An arm at the nose or tail of a spraying drone needs a hinge bracket from which it folds down by 99°. The datum is the middle of the frame's flat end. Four M6 bolts sit 44 mm to each side and 22 mm above and below; leads emerge through a 28 mm hole, 10 mm below. The hinge pin lies level across the frame, 80 mm ahead and 10 mm below, and is a 10 × 70 mm shoulder screw with a 2.5 mm washer at each end. The arm rises 7.7° when open. Its knuckle is 46 mm wide at the pin, has a round back of 23 mm radius about the arm's axis, 12 mm above the pin, and carries a 2 mm rubber friction washer on each side. A collar that bears the arm's lock is glued over the last 13.5 mm of the bracket's tip, and kept there by an M3 screw. The rotor pushes up with 290 N, 592 mm ahead of the datum. Mist and washing reach the part. Yearly need: 2,000.

Lift should press the open arm into solid metal, not onto its lock. The fork is therefore a cradle with a closed, round back on top and an open side below, through which the arm swings down. A 3.2 mm bridge stops the folded knuckle.

Die-cast A380 suits this shape at 2,000 a year. The die draws along the arm, and a core from the frame's side hollows the barrel and leaves the leads' way. The cradle's back grows from 3.75 mm at the tip to 5.5 mm at the bridge; its cheeks, set back for the rubber, are 2.35 mm at the tip. Pads thicken the cheeks to 65 mm across, which with two 2.5 mm washers fills the 70 mm shoulder. Each cheek is set back 1.6 mm from the knuckle, so the 2 mm rubber is squeezed by 0.4 mm and slows the fold.

The flange is 7 mm thick and 103 mm wide. It carries 290 × 0.592 = 172 N m; with 54 mm from the lower bolts to its top edge, each of these pulls about 1.6 kN. Pin and bolt holes are machined, and the casting is painted.

The part in build123d (millimetres):

```python
"""End fork.

The origin lies on the arm's axis, 12 mm above the hinge pin: x runs out along the open arm, y down toward the open side, and z across the frame.
The brief's datum is at (-77.6, -8.5, 0) here. FRAME_Z, FRAME_END and END_PIVOT count from the drone's own origin, where the datum is (398, 0, 660).
"""

import functools
import math
from collections import namedtuple
from build123d import *

FRAME_Z = 660
FRAME_H = 65
FRAME_END = 398
BOLT_ROW = 22  # level bolts lie this far over and under the frame's middle
END_BOLT_Y = 44
PIVOT_Y, FOLD = 12, 99
KNUCKLE_R = 23
KNUCKLE_DRAFT = 0.75
KNUCKLE_RING = 63.5
RING_FLAT = 26
PIN_D = 10
PIN_L = 70
PIN_WASHER_T = 2.5
DRAG_D = 24
DRAG_GAP = 1.6
FORK_TIP, FORK_PLAY, FORK_BACK_PLAY, FORK_WALL, FORK_DRAFT, FORK_FRONT = 61.5, 0.55, 0.2, 3.4, 0.5, 26
END_BRIDGE_T = 3.5  # fork_room lies 0.35 nearer the open side, which leaves 3.2
FORK_IN = KNUCKLE_R + FORK_PLAY
FORK_OUT = FORK_IN + FORK_TIP * math.tan(math.radians(KNUCKLE_DRAFT)) + FORK_WALL
CHEEK, CHEEK_PAD_R = PIN_L / 2 - PIN_WASHER_T, 14  # a raised pad on each cheek bears the pin's washer, and carries the pin's load back to the flange
FOOT_T = 9
END_FLANGE_T = 7
FLANGE_W = 103
FORK_ROOT_R = 4
COLLAR_FROM = 48
COLLAR_SCREW_TURN = 33  # the collar's screw stands aside from the cradle's back, on which an end arm bears
END_PIVOT = (476, 662)
END_RISE = 7.7
CLEAR = {3: 3.4, 4: 4.5, 5: 5.5, 6: 6.6, 8: 8.4}
PITCH = {3: 0.5, 4: 0.7, 5: 0.8, 6: 1, 8: 1.25, 12: 1, 16: 1.5, 20: 1.5}
BOTH = (1, -1)
Drilled = namedtuple("Drilled", "at along d depth tap ream sink", defaults=(0, False, 0))  # tap: the thread's length in a hole of major diameter d; sink: a countersink's diameter


def sin(a):
    return math.sin(math.radians(a))


def cos(a):
    return math.cos(math.radians(a))


def tan(a):
    return math.tan(math.radians(a))


def spot(place, *at):
    return (place * Pos(*at)).position


def way(place, *along):
    return (spot(place, *along) - place.position).normalized()


def peg(d, at, along, length, draft=0):
    """A cylinder, or a cone that narrows by its draft from d at its foot."""
    plane = Plane(at, z_dir=along)
    return Solid.make_cone(d / 2, d / 2 - length * tan(draft), length, plane) if draft else Solid.make_cylinder(d / 2, length, plane)


def outline(corners):
    """A face from corners (x, y) or (x, y, radius). A radius shrinks if its sides are too short for it."""
    points, radii = [Vector(c[:2]) for c in corners], [c[2] if len(c) > 2 else 0 for c in corners]
    runs = [points[k] - points[k - 1] for k in range(len(points))]
    turns = [tan(a.get_angle(b) / 2) for a, b in zip(runs, runs[1:] + runs[:1])]
    wanted = [r * t for r, t in zip(radii, turns)]
    room = [min(1, 0.96 * run.length / (wanted[k] + wanted[k - 1] + 1e-9)) for k, run in enumerate(runs)]
    arcs = []
    for k, point in enumerate(points):
        after = (k + 1) % len(points)
        cut = wanted[k] * min(room[k], room[after])
        arcs.append((point - runs[k].normalized() * cut, runs[k], point + runs[after].normalized() * cut))
    edges = []
    for k, (start, heading, end) in enumerate(arcs):
        edges.append(Edge.make_line(arcs[k - 1][2], start))
        if (end - start).length > 1e-6:
            edges.append(Edge.make_tangent_arc(start, heading, end))
    face = Face(Wire(edges))
    return face if face.normal_at().Z > 0 else -face


def oblong(x0, x1, y0, y1, r=0):
    return outline([(x0, y0, r), (x1, y0, r), (x1, y1, r), (x0, y1, r)])


def drafted(face, plane, length, draft):
    """A prism on the plane that narrows by its draft, or widens if that is negative."""
    if draft < 0:
        far = Face(face.outer_wire().offset_2d(abs(length) * tan(-draft), Kind.INTERSECTION))
        return drafted(far if far.normal_at().Z > 0 else -far, plane.offset(length), -length, -draft)
    return Solid.extrude_taper(plane * (face if length > 0 else -face), plane.z_dir * length, draft)


def block(x0, x1, y0, y1, z0, z1):
    return Solid.make_box(x1 - x0, y1 - y0, z1 - z0, Plane((x0, y0, z0)))


def drill(holes):
    """Cuts the holes in the part that is being built."""
    for h in holes:
        add(peg(h.d - PITCH[h.d] if h.tap else h.d, h.at, h.along, h.depth), mode=Mode.SUBTRACT)
        if h.tap:
            add(peg(h.d, h.at, h.along, h.tap), mode=Mode.SUBTRACT)
        if h.sink:
            add(peg(h.sink, h.at, h.along, max(1, (h.sink - h.d) / 2), 45), mode=Mode.SUBTRACT)


END_HINGE = Pos(END_PIVOT[0], 0, END_PIVOT[1]) * Rot(0, -END_RISE, 0) * Rot(-90, 0, 0)
ALONG = Plane.YZ  # sketches across the arm: (y, z) at x = 0


def cradle(r, front, corner=0):
    """A section that is round at the back and square toward +y."""
    back = [Edge.make_three_point_arc((0, r), (-r, 0), (0, -r)), *Wire.make_polygon([(0, -r), (front, -r), (front, r), (0, r)], close=False).edges()]
    face = Face(Wire(back))
    face = face.fillet_2d(corner, face.vertices().group_by(Axis.X)[-1]) if corner else face
    return face if face.normal_at().Z > 0 else -face


KNUCKLE_FRONT_DRAFT, EAR_RUN = 0.6, 15
KNUCKLE_FRONT = RING_FLAT + 0.05 + (KNUCKLE_RING - EAR_RUN) * tan(KNUCKLE_FRONT_DRAFT)  # where the ears have run out into the knuckle's front face
BRIDGE_X = -((KNUCKLE_FRONT + 0.05 - PIVOT_Y) - (FORK_FRONT + 0.7 - PIVOT_Y) * cos(FOLD)) / sin(FOLD)  # the knuckle meets the bridge here


def fork_body(root):
    """The cradle in which the knuckle lies, from x = root to its tip: shut as far as the bridge, and open to +y beyond."""
    high, back = CHEEK - 0.1 - FORK_TIP * tan(FORK_DRAFT), PIVOT_Y - CHEEK_PAD_R
    pads = outline([(root - 1, back - 1), (CHEEK_PAD_R, back + 2, CHEEK_PAD_R - 2), (CHEEK_PAD_R, FORK_FRONT - 5, 8), (2, FORK_FRONT + 2), (root - 1, FORK_FRONT + 4)])
    with BuildPart(mode=Mode.PRIVATE) as fork:
        add(drafted(cradle(FORK_OUT, 2 * FORK_FRONT), ALONG.offset(FORK_TIP), root - FORK_TIP, -FORK_DRAFT))
        extrude(pads, PIN_L, both=True)
        add(drafted(oblong(-PIN_L, FORK_FRONT, -high, high, 4), ALONG.offset(FORK_TIP), root - FORK_TIP, -FORK_DRAFT), mode=Mode.INTERSECT)
    return fork.part


def fork_room(root, bridge, draft, corner=3):
    """Ahead of the bridge, and behind it."""
    wide = FORK_IN + FORK_TIP * tan(KNUCKLE_DRAFT)
    at_bridge = FORK_IN + BRIDGE_X * tan(KNUCKLE_DRAFT)
    across = ALONG.shift_origin((0, FORK_PLAY - FORK_BACK_PLAY, 0))
    return [drafted(cradle(wide, 2 * FORK_FRONT), across.offset(FORK_TIP), BRIDGE_X - FORK_TIP, KNUCKLE_DRAFT),
            drafted(cradle(at_bridge - 0.2, FORK_FRONT + 0.65 - bridge, corner), across.offset(BRIDGE_X), root - BRIDGE_X, draft)]


def end_fork_core():
    """Hollows an end fork's barrel from the frame's side, and the pads with it."""
    half = CHEEK - FORK_WALL - 2
    pads = drafted(oblong(PIVOT_Y - CHEEK_PAD_R + 4, FORK_FRONT - 6, -half, half, 3), ALONG.offset(BRIDGE_X - 6), END_ROOT - BRIDGE_X + 6, -1)
    return [fork_room(END_ROOT, END_BRIDGE_T, -1)[1], pads]


def drag_room():
    """Sets an end fork's cheeks back for the two friction washers."""
    half = KNUCKLE_R + DRAG_GAP + FORK_TIP * tan(KNUCKLE_DRAFT)
    return drafted(oblong(PIVOT_Y - DRAG_D / 2 - 1.5, 2 * FORK_FRONT, -half, half, 2), ALONG.offset(FORK_TIP), BRIDGE_X - FORK_TIP, KNUCKLE_DRAFT)


COLLAR_SCREW_X, COLLAR_SCREW_WAY = (COLLAR_FROM + FORK_TIP) / 2, Vector(0, -cos(COLLAR_SCREW_TURN), sin(COLLAR_SCREW_TURN))


def collar_screw(r):
    """On the axis of the collar's screw, this far from the arm's."""
    return Vector(COLLAR_SCREW_X, 0, 0) + COLLAR_SCREW_WAY * r


def fork_holes(hinge, bolts):
    back = hinge.inverse()
    return [Drilled((0, PIVOT_Y, CHEEK + 0.5), (0, 0, -1), PIN_D, 2 * CHEEK + 5, ream=True), Drilled(collar_screw(FORK_OUT + 0.2), -COLLAR_SCREW_WAY, 3, 10, 7),
            *(Drilled(spot(back, *at), way(back, *along), CLEAR[6], FOOT_T + 3) for at, along in bolts)]


END_BOLTS = [((FRAME_END + END_FLANGE_T, a * END_BOLT_Y, FRAME_Z + b * BOLT_ROW), (-1, 0, 0)) for a in BOTH for b in BOTH]
END_FORK_HOLES = fork_holes(END_HINGE, END_BOLTS)
END_ROOT = -90


def frame_end():
    return END_HINGE.inverse() * block(0, FRAME_END, -200, 200, FRAME_Z - 200, FRAME_Z + 200)


def root_edges(fork, body, place, axis, at):
    """Where a fork's body stands on its flange, whose face lies at this coordinate of the frame."""
    skin = body.shell()
    on_flange = [e for e in fork.edges() if all(abs(tuple(spot(place, *(e @ t)))[axis] - at) < 0.01 for t in (0, 0.5, 1))]
    return [e for e in on_flange if all(skin.distance_to(e @ t) < 0.01 for t in (0.2, 0.5, 0.8))]


@functools.cache
def end_fork_blank():
    """The fork of an end arm, which folds downward. Its barrel is cored from the frame's side."""
    pad = END_HINGE.inverse() * Solid.extrude(Plane.YZ.offset(FRAME_END) * oblong(-100, 100, FRAME_Z - 100, FRAME_Z + 100), (END_FLANGE_T, 0, 0))
    plan = drafted(oblong(-FRAME_H / 2 - 8, FRAME_H / 2 - 2, -FLANGE_W / 2, FLANGE_W / 2, 8), ALONG.offset(END_ROOT), 30, 1.5)
    body = fork_body(END_ROOT)
    with BuildPart() as fork:
        add(body)
        add(pad.intersect(plan).solids())
        fillet(root_edges(fork, body, END_HINGE, 0, FRAME_END + END_FLANGE_T), FORK_ROOT_R)
        add([fork_room(END_ROOT, END_BRIDGE_T, -1)[0], *end_fork_core(), drag_room(), frame_end()], mode=Mode.SUBTRACT)
    return fork.part


blank = end_fork_blank()
holes = END_FORK_HOLES

with BuildPart() as piece:
    add(blank)
    drill(holes)

result = piece.part
```
